- The actuator's half of a universal joint: 5 kN push or pull.
- Datum: the joint's centre; X is the axis of the two cups held here.
- Cross: one piece, in needle cups 27 in diameter, 74.6 over opposite cups, kept by 27 x 1.2 circlips. It must go in after this part is finished.
- Housing: flat face 66 mm from the centre, with a 40 mm bore 3 deep. Four M8 screws come through it at X ±13, Y ±40 and stand out 9 mm.
- The other half's ends reach 41 mm along Y and 19.5 mm round that axis. They must swing at least 30 degrees each way, then stop on solid metal.
- Room on the housing: 116 mm along Y, 55 mm to either side along X, less the heads of five housing screws. These are 10 mm across, sit at X 47, Y 0 and at X ±40, Y ±50, and are driven from this side with this part already in place, so it must leave them clear.
- 360 a year.

Ears, ribs and base in one piece would mean much milling from solid, so I investment-cast it in steel, then machine the faces, threads and both cup bores in line.

The ears are 42 wide and 12 thick. Beside the bore the direct stress is 5,000 / (2 × 15 × 12) = 14 MPa. Their inner faces lean out 15 degrees beyond the centre, so the cross can be swung in. Bosses 3 mm high leave 2.4 mm of metal outside the circlip grooves.

The base is 9 thick, which gives the M8 screws 9 mm of thread, and a 39.95 mm pilot centres it. Ribs 8 mm thick tie the ears to each other and stiffen the base. Their tops lie 39 mm from the centre, where the other half's ends meet them at 33.8 degrees.

CAD program (FreeCAD, mm):

```python
"""Body yoke."""

import math
import FreeCAD as App
import Part
from FreeCAD import Vector

EDGE = 0.5


def both(x, y):
    return [(-x, y), (x, y)]


def square(x, y, y0=0):
    return both(x, y0 + y)[::-1] + both(x, y0 - y)


PIVOT_BACK = 66
CUP_D, CROSS_SPAN = 27, 74.6  # a drive shaft's cross kit
CUP_SEAT_D = CUP_D - 0.03  # press fit
EAR_D, EAR_IN, EAR_BACK, EAR_ROOT_R, YOKE_THROAT = 42, 26, 38, 3, 39
EAR_LEAN = 15  # the ears thin toward their tips, so that the cross can be swung in
EAR_OUT, EAR_BOSS_D, EAR_BOSS_R = 41, 39, 1
CLIP_GROOVE_D, CLIP_T = 28.4, 1.2  # DIN 472
BASE_W, BASE_L, BASE_R, BASE_T, RIB_T, RIB_TOP, RIB_ROOT_R = 46, 96, 10, 9, 8, 58, 1.5
YOKE_SCREWS = square(40, 13)
YOKE_PILOT_D = 40
YOKE_PILOT_L = 2.5
X = Vector(1, 0, 0)


def holes(spots, d, z0, z1):
    return [Part.makeCylinder(d / 2, abs(z1 - z0), Vector(x, y, min(z0, z1))) for x, y in spots]


def level(part, z):
    """The largest face at that height."""
    return max((f for f in part.Faces if abs(f.CenterOfMass.z - z) < 1e-6), key=lambda f: f.Area)


def fork(root):
    """Two ears on X that rise from the face at z = root, blended into it, each with a boss that backs its needle cup."""
    r, half = EAR_ROOT_R, EAR_D / 2
    k = r * (1 - math.sqrt(0.5))  # from a corner to the middle of its fillet, along each axis
    foot = r + 0.5

    side = Part.Wire(
        [Part.Arc(Vector(0, half, 0), Vector(0, 0, half), Vector(0, -half, 0)).toShape(),
         Part.makeLine(Vector(0, -half, 0), Vector(0, -half, root + r)),
         Part.Arc(Vector(0, -half, root + r), Vector(0, -half - k, root + k), Vector(0, -half - r, root)).toShape()]
        + Part.makePolygon([
            Vector(0, -half - r, root),
            Vector(0, -half - foot, root),
            Vector(0, -half - foot, root - 1),
            Vector(0, half + foot, root - 1),
            Vector(0, half + foot, root),
            Vector(0, half + r, root),
        ]).Edges
        + [Part.Arc(Vector(0, half + r, root), Vector(0, half + k, root + k), Vector(0, half, root + r)).toShape(),
           Part.makeLine(Vector(0, half, root + r), Vector(0, half, 0))]
    )
    ear = Part.Face(side).extrude(Vector(EAR_OUT + 1, 0, 0))

    y = -EAR_D
    front = Part.Wire(
        Part.makePolygon([
            Vector(EAR_BACK, y, root + r),
            Vector(EAR_BACK, y, EAR_D),
            Vector(EAR_IN + EAR_D * math.tan(math.radians(EAR_LEAN)), y, EAR_D),
            Vector(EAR_IN, y, 0),
            Vector(EAR_IN, y, root + r),
        ]).Edges
        + [Part.Arc(Vector(EAR_IN, y, root + r), Vector(EAR_IN - k, y, root + k), Vector(EAR_IN - r, y, root)).toShape()]
        + Part.makePolygon([
            Vector(EAR_IN - r, y, root),
            Vector(EAR_IN - foot, y, root),
            Vector(EAR_IN - foot, y, root - 1),
            Vector(EAR_BACK + foot, y, root - 1),
            Vector(EAR_BACK + foot, y, root),
            Vector(EAR_BACK + r, y, root),
        ]).Edges
        + [Part.Arc(Vector(EAR_BACK + r, y, root), Vector(EAR_BACK + k, y, root + k), Vector(EAR_BACK, y, root + r)).toShape()]
    )
    ear = ear.common(Part.Face(front).extrude(Vector(0, 2 * EAR_D, 0)))

    boss = Part.makeCylinder(EAR_BOSS_D / 2, EAR_OUT - EAR_BACK, Vector(EAR_BACK, 0, 0), X)
    ear = ear.fuse(boss).removeSplitter()
    circles = [e for e in ear.Edges if isinstance(e.Curve, Part.Circle) and abs(e.Curve.Radius - EAR_BOSS_D / 2) < 0.01]
    ear = ear.makeFillet(EAR_BOSS_R, [e for e in circles if e.Curve.Center.x < EAR_OUT - 1])
    return [ear, ear.mirror(Vector(0, 0, 0), X)]


def cup_seats():
    seats = [Part.makeCylinder(CUP_SEAT_D / 2, 2 * EAR_OUT, Vector(-EAR_OUT, 0, 0), X)]
    for x, y in both((CROSS_SPAN + CLIP_T + 0.1) / 2, 0):
        seats.append(Part.makeCylinder(CLIP_GROOVE_D / 2, CLIP_T + 0.1, Vector(x - (CLIP_T + 0.1) / 2, y, 0), X))
    return seats


def corners_at(items, x, y):
    return [item for item in items
            if abs(abs(item.CenterOfMass.x) - x) < 0.01 and abs(abs(item.CenterOfMass.y) - y) < 0.01]


def rounded_plate(w, l, r, z, t):
    plate = Part.makeBox(w, l, t, Vector(-w / 2, -l / 2, z))
    return plate.makeFillet(r, corners_at(plate.Edges, w / 2, l / 2))


def body_yoke_casting(stock=0):
    root, shelf = BASE_T - PIVOT_BACK, EAR_D + 12
    bottom = -PIVOT_BACK - stock
    yoke = rounded_plate(BASE_W, BASE_L, BASE_R, bottom, BASE_T + stock)
    yoke = yoke.fuse(rounded_plate(2 * (EAR_BACK + EAR_ROOT_R) + 1, shelf, 2, bottom, BASE_T + stock)).removeSplitter()
    yoke = yoke.makeFillet(EAR_ROOT_R, corners_at(yoke.Edges, BASE_W / 2, shelf / 2))

    # the ribs stiffen the ears, and their top stops the other yoke
    outline = both(BASE_L / 2 - 4, root) + both(RIB_TOP / 2, -YOKE_THROAT)[::-1]
    points = [Vector(-RIB_T / 2, y, z) for y, z in outline]
    rib = Part.Face(Part.makePolygon(points + points[:1])).extrude(Vector(RIB_T, 0, 0))
    cross_rib = Part.makeBox(EAR_IN + EAR_BACK, RIB_T, -YOKE_THROAT - root,
                             Vector(-(EAR_IN + EAR_BACK) / 2, -RIB_T / 2, root))
    yoke = yoke.fuse([rib, cross_rib]).removeSplitter()
    yoke = yoke.makeFillet(EAR_ROOT_R, corners_at(yoke.Edges, RIB_T / 2, RIB_T / 2))
    top = level(yoke, root)
    inner_wires = [w for w in top.Wires if not w.isSame(top.OuterWire)]
    yoke = yoke.makeFillet(RIB_ROOT_R, inner_wires[0].Edges)

    yoke = yoke.fuse(fork(root)).removeSplitter()
    pilot = Part.makeCylinder((YOKE_PILOT_D - 0.05) / 2 + stock, YOKE_PILOT_L + stock,
                              Vector(0, 0, -PIVOT_BACK - YOKE_PILOT_L - stock))
    return yoke.fuse(pilot).removeSplitter()


screws, root = [(y, x) for x, y in YOKE_SCREWS], BASE_T - PIVOT_BACK
yoke = body_yoke_casting()
yoke = yoke.makeChamfer(EDGE, level(yoke, -PIVOT_BACK - YOKE_PILOT_L).OuterWire.Edges)
yoke = yoke.cut(holes(screws, 8, -PIVOT_BACK, root))
yoke = yoke.cut(cup_seats())

result = yoke.removeSplitter()
Part.show(result)
```
